The handles of a wheelbarrow are the open, sawn ends of a powder-coated steel tube, 28 mm outside with a 1.5 mm wall. Something has to cover each end so that it can't cut a hand or scrape a wall, and stay on through rain, frost and years of pulling, though it is pushed on by hand in the works with no glue. Two go on every barrow, 200,000 a year.

With no glue, the cap must hold by its own stretch, so it is moulded in TPE, soft enough to push on and to spring back. The bore is 27.5 mm at its closed end and just under 28 mm at the mouth, so it is tight on the tube over its full 22 mm.

Two round rings inside, 7 and 14 mm from the closed end, narrow to 27 mm and bite harder. They are undercuts, but the soft material strips off the core, so the tool needs no moving parts for them.

Walls of about 2 mm all round fill and cool evenly, and 0.6 degrees of draft frees the cap. The mouth has a 0.5 mm chamfer to start it on the tube, and the end is rounded by 2 mm where it meets hand or wall. A thicker band, 14 mm long, runs round the mouth.

The model, in CadQuery:

```python
"""Handle cap. The end of the tube lies on z = 0."""

from math import radians, tan
import cadquery as cq

TUBE_D = 28
CAP_D, CAP_L, CAP_BAND, CAP_STEP = 32.5, 24, 14, 0.5
CAP_WALL, CAP_GRIP, DRAFT = 2, 0.5, 0.6
CAP_RINGS, CAP_RING_R, CAP_RING_GRIP = (7, 14), 1, 1  # two rings inside the cap grip the tube

bore, mouth, slope = (TUBE_D - CAP_GRIP) / 2, CAP_WALL - CAP_L, tan(radians(DRAFT))
band, crown = CAP_D / 2, CAP_D / 2 - CAP_STEP

rings = (
    cq.Workplane("XZ")
    .pushPoints([((TUBE_D - CAP_RING_GRIP) / 2 + CAP_RING_R, -depth) for depth in CAP_RINGS])
    .circle(CAP_RING_R)
    .revolve(360, (0, 0, 0), (0, 1, 0))
)

cap = (
    cq.Workplane("XZ")
    .polyline([
        (0, 0), (bore, 0), (bore - mouth * slope, mouth), (band, mouth), (band - CAP_BAND * slope, mouth + CAP_BAND),
        (crown, mouth + CAP_BAND), (crown - (CAP_L - CAP_BAND) * slope, CAP_WALL), (0, CAP_WALL),
    ])
    .close()
    .revolve(360, (0, 0, 0), (0, 1, 0))
    .union(rings)
    .faces(">Z").edges().fillet(CAP_WALL)
    .faces("<Z").edges(cq.selectors.RadiusNthSelector(0)).chamfer(0.5)
)

result = cap
```
